Steel rollers guide the inner mast of a stacker inside its outer mast, and each needs a fixed axle on the inner upright.

- The axle stands on the flat back of a structural steel upright. The outer channel's web faces it, 32.7 mm away.
- The bought roller has an inner ring 27.5 mm long, with a blind bore 50 mm in diameter and 15.5 deep. It is to be a press fit.
- A 1 mm shim ring, 50 x 62, goes behind the inner ring. Fitters change it to set 0.3 mm of play between the roller's end and the web.
- The middle of the tread lies 16.4 mm from the upright.
- Radial load: 20 kN, on and off with every pallet.
- 1,200 a year. The roller is fitted after the mast has been painted.

Adding up the stack fixes the shoulder: 32.7 less 0.3 play, 27.5 of ring and 1 of shim leaves 3.9 mm. So the part is a short collar with a journal on it, turned and parted from bar in one chucking. S355 welds readily to the upright.

The journal is 50.02 mm across for a 0.02 mm press. It is 15.5 mm long, and with the shim in place it ends 1 mm short of the bore's floor. The ring therefore seats on the shim and not on its blind end. A 0.8 mm lead starts the press.

The collar is 60 mm across: 5 mm of shoulder all round for the shim, and a longer weld than the journal alone would give.

The journal is strong enough. The load acts 12.5 mm beyond the shoulder, and 20 kN x 12.5 mm / 12,270 mm³ is 20 MPa. The journal is masked when the mast is coated.

The weld is the weak section, and it sets the shape of the collar's foot. The collar's height leaves room for a 3 mm fillet, which alone is 2.1 mm in the throat. The load acts 16.4 mm from it: 328,000 Nmm / 5,940 mm³ is 55 MPa of bending, and 20 kN / 396 mm² is 51 MPa of shear, together 75 MPa. The root of a fillet weld is rated at 36 MPa for two million loads, so a plain fillet may crack after some 220,000 full pallets, which is four years at 150 a day. The collar therefore has a 3 mm chamfer at 45° round its foot, turned before parting and welded full under the same fillet. That gives a throat of 4.2 mm on a radius of 27 mm: 328,000 Nmm / 9,620 mm³ is 34 MPa of bending, and 20 kN / 713 mm² is 28 MPa of shear, together 44 MPa. This is still above 36 MPa, but good for about a million full pallets, or 18 years.

The upright's front edge runs 29.8 mm from the axle's middle, just under the collar's rim, and leaves the fillet no flat to stand on. Filled flush, the chamfer would give only 2.8 mm of throat there. So along 28 mm of that edge the bead laps 3 mm down the upright's front face and stands 1.5 mm proud of it, which keeps the full 4.2 mm.

The part in FreeCAD (millimetres):

```python
"""Mast roller stub."""

import FreeCAD as App
import Part
from FreeCAD import Vector

PIN_LEAD = 0.8
OUTER_X = 299.6
OUTER_SECTION = (127, 44.45, 14.287)
INNER_X = 252.6
MAST_ROLLER = (98, 50, OUTER_X - OUTER_SECTION[2] - INNER_X - 0.3, 29)
ROLLER_HUB, JOURNAL, COLLAR = 27.5, 15.5, 5  # length of a roller's inner ring and of its journal; the stub's shoulder
SHIM = 1
BEARING_PRESS = 0.02
WELD_CHAMFER = 3  # at 45 degrees round the collar's foot, welded full: a fillet alone would be too weak


def roller_stub(ring, journal, length, tread):
    """A collar that is welded to the inner upright, and the journal of its roller."""
    r, collar = (journal + BEARING_PRESS) / 2, length - ROLLER_HUB - SHIM
    shoulder = journal / 2 + COLLAR
    foot = Part.makeCone(shoulder - WELD_CHAMFER, shoulder, WELD_CHAMFER)
    rim = Part.makeCylinder(shoulder, collar - WELD_CHAMFER, Vector(0, 0, WELD_CHAMFER))
    pin = Part.makeCylinder(r, JOURNAL - PIN_LEAD, Vector(0, 0, collar))
    lead = Part.makeCone(r, r - PIN_LEAD, PIN_LEAD, Vector(0, 0, collar + JOURNAL - PIN_LEAD))
    return foot.multiFuse([rim, pin, lead]).removeSplitter()


result = roller_stub(*MAST_ROLLER)
Part.show(result)
```
